Two cross tubes of 25 mm turn in plastic bearing blocks and carry a mower's cutting deck. Something has to keep each tube from sliding lengthwise. It may act only at the left block, so that the right one can take up welding errors. That block is 30 mm wide along the tube and 36 mm high.

One ring goes on each side of it, fixed to the steel tube, with about 1 mm of play. The deck can push sideways with 500 N when it meets an edge, and the tube turns slowly through some 30 degrees under grass and rain. With two tubes per machine we need 800 a year.

I make it a flat washer, laser-cut from 3 mm S235, because it is welded to a steel tube and 800 a year don't pay for a stamping tool. The 25.3 mm bore slides along the bare tube to its place before it is tacked, with the two rings 32 mm apart, which leaves 1 mm on each side of the block. The block must not be on the tube yet: the heat would melt the plastic and give off harmful fumes. It is split, and closes round the tube once the welds are cold.

The outside diameter is 36 mm, the height of the block, so the ring bears on the plastic all round without standing above or below it. Its face is 515 mm², so a push of 500 N presses with about 1 MPa. That is little for a plastic block that turns slowly against it. At 3 mm the ring is thick enough for a fillet weld on the side away from the block, which keeps the rubbing face clean.

The part in build123d (millimetres):

```python
"""Locating ring."""

from functools import cache
from build123d import *

LIFT_TUBE = (25, 3)
PLATE = 3
LOCATING_RING_D = 36


def disc(d, z=0, centre=(0, 0), plane=Plane.XY):
    return plane * Pos(*centre, z) * Face(Wire.make_circle(d / 2))


def holes(d, points, plane=Plane.XY, depth=None):
    with Locations(*[plane.location * Pos(*p) for p in points]):
        Hole(d / 2, depth)


@cache
def make_locating_ring():
    """One on each side of the left bearing block holds a lift tube lengthwise."""
    with BuildPart() as part:
        extrude(disc(LOCATING_RING_D), PLATE)
        holes(LIFT_TUBE[0] + 0.3, [(0, 0)])
    return part.part


result = make_locating_ring()
```
